The tool of a picking robot bolts to this rotating piece, which runs in the moving platform and is turned from above through a universal joint.

Heights are from the platform's middle plane. Two bearings, 10 x 19 x 5, sit at -3 to 2 and 3 to 8; a ring nut M10 x 0.75, 4.5 high, clamps them from above. The joint's fork has a 6 mm bore from 16 to 28 and a 2 mm cross pin at 20.5; it must not slip or rattle. The tool face lies at -15: pilot 25 h8, four M3 threads 5 deep and two 3 H8 holes 3 deep, all on an 18 mm circle.

Peak torque is 2.2 N m in both directions, payload 0.5 kg. Fitters need to see the zero position from the side. 400 a year, used in dry rooms.

Everything here is round and must run true to one axis, so it is turned from C45 in one piece, tool flange included. A separate flange would add a joint that can slip.

From below come the 25 mm flange, 10 thick so that the blind threads keep 3.5 mm of metal behind them; a 12.6 mm shoulder that touches only the inner ring; the 10 mm journal, threaded above the bearings; an 8.5 mm neck; and the stub for the fork.

The stub is ground to 6.015, a press fit in the 6 mm bore, so reversing torque finds no play. The cross pin is the second lock. At its hole about 30 mm³ of torsion modulus is left, so 2.2 N m gives some 72 MPa of shear.

A tick, 1 mm wide, on the flange's rim marks zero. In dry rooms the steel can stay bright.

The model, in FreeCAD:

```python
"""Spindle."""

import math
import FreeCAD as App
import Part
from FreeCAD import Vector

RECESS = 1
SPINDLE_BEARING = (10, 19, 5, 12.9)
FORK_PRESS = 0.015
PLATFORM_T = 8
PLATFORM_TOP = 8
FLANGE_D, FLANGE_Z, FLANGE_T, FLANGE_PCD, FLANGE_TAP, FLANGE_DOWEL = 25, -15, 10, 18, 6.5, 3.5  # tool flange 25 h8, four M3 5 deep, two 3 H8 3 deep
SPINDLE_SHOULDER_D = 12.6
SPINDLE_NECK_D = 8.5
NUT_H = 4.5
MARK_W, MARK_DEPTH, MARK_L = 1, 0.3, 4  # J4 is at zero when the ticks on flange and platform meet
SHAFT_D = 6
JOINT_Z = 40  # the universal joint's centre above the platform's middle plane
FORK_W = 12
FORK_SLOT = 12
FORK_BRIDGE = 3
FORK_L = 24
FORK_PIN_Z = 19.5
FORK_PIN = dict(d=2, length=10, wall=0.4, chamfer=0.45, slot=0.24)  # ISO 8752. The fork is pressed on and pinned: the fit alone carries 9 N m without play, the pin 8.5, for 2.2 at most
LEAD_IN = 0.3


def polar(r, angle, x=0):
    return x + r * math.cos(math.radians(angle)), r * math.sin(math.radians(angle))


def half_section(*corners):
    """What is revolved about z: corners (diameter, z), or (diameter, z, chamfer)."""
    points = []
    for k, (d, z, *edge) in enumerate(corners):
        here = Vector(d / 2, 0, z)
        neighbours = [Vector(other[0] / 2, 0, other[1]) for other in (corners[k - 1], corners[(k + 1) % len(corners)])]
        points += [here + (other - here).normalize() * edge[0] for other in neighbours] if edge else [here]
    return Part.Face(Part.makePolygon(points + [points[0]]))


def bore(d, places, depth, z=0, way=-1):
    """Upright holes from height z, to be subtracted."""
    return [Part.makeCylinder(d / 2, depth, Vector(x, y, z), Vector(0, 0, way)) for x, y in places]


def mouth(d, start, way, size=LEAD_IN):
    """The lead-in of a bore, to be subtracted."""
    return Part.makeCone(d / 2 + size, d / 2, size, Vector(*start), Vector(*way))


def fit_bore(d, places, depth, z=0, way=-1):
    """Upright reamed holes from height z, each with its lead-in."""
    return bore(d, places, depth, z, way) + [mouth(d, (x, y, z), (0, 0, way)) for x, y in places]


def circle_of(pcd, count, start=0):
    return [polar(pcd / 2, start + 360 * k / count) for k in range(count)]


def spindle_section(stock=0):
    """Tool flange, journal with M10 x 0.75 above the bearings, and the stub for the fork; stock lies on the stub, which is ground."""
    d, back, seat_z, thread_end, hub = SPINDLE_BEARING[0], FLANGE_Z + FLANGE_T, -PLATFORM_T / 2 + RECESS, PLATFORM_TOP + NUT_H + 0.5, JOINT_Z - FORK_L
    stub, top = SHAFT_D + FORK_PRESS + 2 * stock, JOINT_Z - FORK_SLOT - FORK_BRIDGE
    return half_section((0, FLANGE_Z), (FLANGE_D - 0.02, FLANGE_Z, 0.5), (FLANGE_D - 0.02, back, LEAD_IN), (SPINDLE_SHOULDER_D, back), (SPINDLE_SHOULDER_D, seat_z), (d, seat_z), (d, thread_end, 0.5),
                        (SPINDLE_NECK_D, thread_end), (SPINDLE_NECK_D, hub), (stub, hub), (stub, top, LEAD_IN + stock), (0, top))


def pin_hole(z):
    """For a fork's pin, along y."""
    return Part.makeCylinder(FORK_PIN["d"] / 2, FORK_W, Vector(0, -FORK_W / 2, z), Vector(0, 1, 0))


def mark():
    """The tick on the flange's rim, to be subtracted."""
    r, y, back = MARK_W / 2, FLANGE_D / 2 - MARK_DEPTH, FLANGE_Z + FLANGE_T
    low, high = back - MARK_L, back + MARK_L
    slot = Part.Wire([
        Part.Arc(Vector(-r, y, low), Vector(0, y, low - r), Vector(r, y, low)).toShape(),
        Part.LineSegment(Vector(r, y, low), Vector(r, y, high)).toShape(),
        Part.Arc(Vector(r, y, high), Vector(0, y, high + r), Vector(-r, y, high)).toShape(),
        Part.LineSegment(Vector(-r, y, high), Vector(-r, y, low)).toShape(),
    ])
    return Part.Face(slot).extrude(Vector(0, MARK_DEPTH, 0))


spindle = spindle_section().revolve(Vector(0, 0, 0), Vector(0, 0, 1), 360)
cuts = [pin_hole(JOINT_Z - FORK_PIN_Z), mark()]
cuts += bore(3, circle_of(FLANGE_PCD, 4, 45), FLANGE_TAP, FLANGE_Z, 1)  # M3, tapped 5 deep
cuts += fit_bore(3, circle_of(FLANGE_PCD, 2), FLANGE_DOWEL, FLANGE_Z, 1)  # 3 H8, reamed 3 deep
for tool in cuts:
    spindle = spindle.cut(tool)

result = spindle.removeSplitter()
Part.show(result)
```
